This button passes a fingertip's press through a toy's top cover to a small switch. Datum: the switch's axis, z 0 on top of its released knob.
- Knob: 3.5 in diameter, standing 3.5 above the switch's body; 0.25 of travel at 1.6 N.
- Cover: a 9.4 hole from z 2 to z 3, flat around it.
- A palm or a ceiling lying flat on the cover must not press the switch.
- The button is set on the knob first and the cover lowered over it, so it has to stand centred by itself. Afterwards it must not fall out, whichever way up the toy is.
- Tolerances between board and cover must never leave the switch pressed.
- 200,000 a year.

Nothing here carries more than a finger, so ABS, injection moulded, is enough.

The cap is 9 across, which leaves 0.2 all round in the hole. Its slightly domed top ends at z 2.8, 0.2 below the cover, so a flat surface can't press the switch.

Underneath, a cup of 3.7 bore reaches 1.5 down over the knob. That centres the button while the cover comes down, and still stays 2 above the switch's body. The button rests on a narrow ring of the knob's top, round a hollow that keeps the cap's middle 1.1 thick.

A flange of 10.4 is too wide for the hole and holds the button in. It lies 0.5 below the cover's underside, so stacked tolerances don't push the switch down. The mould parts at the flange, and the space between cup and skirt is cored out to keep the walls thin.

The model, in CadQuery:

```python
"""Power button."""

import math

import cadquery as cq

WALL = 0.9  # the mouldings' wall
PLATE = 1  # wide flat walls
LEAD_IN = 0.3
CANOPY_TOP = 38
CANOPY_CEILING = CANOPY_TOP - PLATE
BUTTON_D = 9
BUTTON_TOP = CANOPY_TOP - 0.2  # sunk, so that a ceiling or a palm doesn't press it
BUTTON_FLANGE_D = 10.4
BUTTON_CUP = 1.5  # deep, over the switch's knob
BUTTON_LIFT = 0.5  # between flange and canopy, so that no stack of tolerances presses the switch
BOARD_Z = 27.2
BOARD_T = 0.8
BOARD_TOP = BOARD_Z + BOARD_T
SWITCH_H = 7
SWITCH_KNOB_D = 3.5


def make_power_button():
    """Its cup sits over the switch's knob, which centres it while the canopy is lowered; its flange lies under the canopy."""
    base = BOARD_TOP + SWITCH_H
    top, flange, r, cup = BUTTON_TOP - base, CANOPY_CEILING - BUTTON_LIFT - base, BUTTON_D / 2, SWITCH_KNOB_D / 2 + 0.1
    # the domed top is level at the axis and falls 0.25 to its rim
    dome_r = ((r - 0.2) ** 2 + 0.25**2) / (2 * 0.25)
    half = math.atan2(0.25, r - 0.2)
    dome_mid = (dome_r * math.sin(half), top - dome_r * (1 - math.cos(half)))
    return (
        cq.Workplane("XZ")
        .polyline([
            (0, top), (0, top - 1.1), (cup - 0.6, top - 1.1), (cup - 0.55, 0), (cup, 0), (cup, LEAD_IN - BUTTON_CUP), (cup + 0.2, -BUTTON_CUP),
            (cup + WALL - 0.05, -BUTTON_CUP), (cup + WALL, flange), (r - WALL, flange), (r - 0.7, flange - WALL),
            (BUTTON_FLANGE_D / 2, flange - WALL), (BUTTON_FLANGE_D / 2, flange), (r, flange), (r, top - 0.45), (r - 0.2, top - 0.25),
        ])
        .threePointArc(dome_mid, (0, top))
        .close()
        .revolve(360, (0, 0, 0), (0, 1, 0))
    )


result = make_power_button()
```
